An air receiver of 5 litres, weighing 3.4 kg, lies on top of a steel frame tube on a travelling carriage. The tube's wall is only 4 mm and its ends are capped, so the receiver can't be screwed straight to it. This part gives it a mount.

- The tube is 50 mm wide on top, with its edges rounded to 8 mm.
- The receiver's foot is 34 mm wide and 4 mm thick, and has two 6.6 mm holes 360 mm apart, along the tube.
- M6 × 12 screws hold it, and it must come off for inspection.
- The receiver's axis is 82 mm above its foot; the carriage starts and stops at about 1 m/s².
- Quantity: 20 a year.

The mount has to bring thread depth that the tube lacks, without a hole in the tube. A flat bar of S355, welded on top, does that; it is cut by laser and tapped in a jig.

Thickness comes from the screws. An M6 × 12 passes 4 mm of foot and goes 8 mm into the bar, so 10 mm gives good threads and keeps the tip off the tube.

The tube's rounded edges leave 34 mm of flat. The bar is 30 wide, so it lies flat with room for a weld along each side. It is 390 long, 15 mm past each screw. The load is trifling: 3.4 kg at 1 m/s² is 3.4 N. One long bar rather than two small pads fixes the screws' distance before welding.

CAD program (build123d, mm):

```python
"""Receiver pad."""

from build123d import *

RECEIVER_FEET = (-180, 180)
RECEIVER_PAD_T = 10
Z = Vector(0, 0, 1)
STANDING = (Align.CENTER, Align.CENTER, Align.MIN)


def rods(d, spots, way, length, mode=Mode.ADD):
    with Locations(*[Plane(Vector(spot), z_dir=way) for spot in spots]):
        Cylinder(d / 2, length, align=STANDING, mode=mode)


def holes(d, spots, way, depth):
    rods(d, spots, way, depth, Mode.SUBTRACT)


def outline(corners):
    """A sketch through corners (x, y) or (x, y, radius)."""
    with BuildSketch() as sketch:
        Polygon(*[c[:2] for c in corners], align=None)
        for x, y, radius in (c for c in corners if len(c) == 3):
            fillet(sketch.vertices().sort_by_distance((x, y, 0))[0], radius)
    return sketch.sketch


def rectangle(x0, x1, y0, y1, radius=0):
    return [(x, y, radius) if radius else (x, y) for x, y in ((x0, y0), (x1, y0), (x1, y1), (x0, y1))]


def prism(corners, z0, z1, mode=Mode.ADD, plane=Plane.XY):
    extrude(plane.offset(z0) * outline(corners), z1 - z0, dir=plane.z_dir, mode=mode)


with BuildPart() as part:
    prism(rectangle(-15, 15, RECEIVER_FEET[0] - 15, RECEIVER_FEET[1] + 15, 4), 0, RECEIVER_PAD_T)
    holes(6, [(0, y) for y in RECEIVER_FEET], Z, RECEIVER_PAD_T)

result = part.part
```
